Along each flank of a driverless feed wagon hangs a touch-sensitive strip, 2,200 mm long, 47 mm high and 3 mm thick. It hangs from four hinged blocks, 345 and 1,035 mm to each side of its middle, with switching pads behind them. A 6 mm rubber lip lies against its back and needs clamping there; that is this part's job. The strip has six 9 mm holes on its centre line, 366.7 mm apart, for M8 screws from outside. The skirt's sheet is 36 mm behind the rubber, and the strip must be able to swing in by 26 mm. An obstacle anywhere along it, pushing with 160 N, has to trip the pads. Feed, water and silage acid get everywhere. 60 a year.

Clamping the rubber needs little, but the push must also reach the pads. Between two blocks, 690 mm, 160 N would bend the 3 mm strip alone by some 50 mm, more than the 36 to the skirt. A pad would trip on the way, but late, with much of the travel already spent on bending. A bar of 7.94 behind it cuts the 50 to about 3.3 mm.

So the part is a stainless bar, laser cut to 2,200 x 37, with six M8 threads on its centre line. An M8 x 16 passes strip and rubber and fills 7 mm of the thread, and no nut is needed in the narrow gap.

The thickness leaves 28 mm to the skirt, just over the 26 of travel, and the bar then serves as the end stop. It lies 5 mm inside both edges of the strip.

CAD program (build123d, mm):

```python
"""Side backing. x runs along the strip from its middle; y points up from the ground, which lies 78 below the strip's lower edge; the face toward the skirt lies on z = 0."""

from build123d import *

T8 = 7.94
STRIP_Z = 78
STRIP_H = 47
SIDE_STRIP = (2200, 6)
BACKING_Z = STRIP_Z + 5


def span(u0, u1, v0, v1, mode=Mode.ADD):
    """A rectangle in the open sketch, by its edges."""
    with Locations(((u0 + u1) / 2, (v0 + v1) / 2)):
        Rectangle(abs(u1 - u0), abs(v1 - v0), mode=mode)


def pierce(d, *points):
    """Round holes in the open sketch."""
    with Locations(*points):
        Circle(d / 2, mode=Mode.SUBTRACT)


def strip_screws(size):
    length, count = size
    return [((k - (count - 1) / 2) * length / count, STRIP_Z + STRIP_H / 2) for k in range(count)]


size = SIDE_STRIP
foot = BACKING_Z
head = STRIP_Z + STRIP_H - 5
t = T8
hole = 8

with BuildPart() as bar:
    with BuildSketch():
        span(-size[0] / 2, size[0] / 2, foot, head)
        pierce(hole, *strip_screws(size))
    extrude(amount=t)

result = bar.part
```
